The handle of a bicycle basket turns on two of these, one in the middle of each short side. The rim there is a straight 6 mm rod of 6061-T4, and the part lies against its outer face. The pivot is a rivet with a 5 mm shank, 14 mm above the rim's centre line, with a 10 mm washer against the inner face. When an overloaded basket is lifted, the handle pulls each pivot up with 84 N, acting 2 mm inside that face, and inward with up to 50 N. Sleeves and hands brush past it, rain reaches it, and the frame can't be heat-treated. Make 40,000 a year.

A flat tab is enough, since the load acts close to its plane. It is stamped from 2.5 mm 6061-T4, the rim's own alloy, so it can be welded on and left untreated.

The tab is 16 mm wide, which carries the 10 mm washer and leaves 5.25 mm beside the 5.5 mm hole, two thicknesses for clean punching. It runs from 9 mm above the pivot to 17 mm below it, level with the underside of the rim, so the rod can be welded along both its edges.

The inward pull has an 11 mm lever to the top of the rim. The upward pull acts inside the tab and bends it the other way, which leaves about (50 x 11 - 84 x 3.3) / 16.7 = 16 MPa there. Even the inward pull alone would give only 50 x 11 / 16.7 = 33 MPa, well below the 110 MPa yield. Corners of 2 mm and a tumbled edge keep it from snagging sleeves, and it is powder coated with the frame.

The part in CadQuery (millimetres):

```python
"""Lug. The origin is the pivot, on the face that lies against the rim; y points down to the rim."""

import cadquery as cq

WIRE = 6
PIVOT_DROP, PIVOT_HOLE = 14, 5.5
LUG_W, LUG_T, LUG_END, LUG_R = 16, 2.5, 9, 2
LUG_CORNERS = [(-LUG_W / 2, -LUG_END), (LUG_W / 2, -LUG_END), (LUG_W / 2, PIVOT_DROP + WIRE / 2), (-LUG_W / 2, PIVOT_DROP + WIRE / 2)]

result = (
    cq.Workplane("XY")
    .polyline(LUG_CORNERS)
    .close()
    .extrude(LUG_T)
    .edges("|Z")
    .fillet(LUG_R)
    .faces(">Z")
    .workplane(origin=(0, 0, 0))
    .hole(PIVOT_HOLE)
)
```
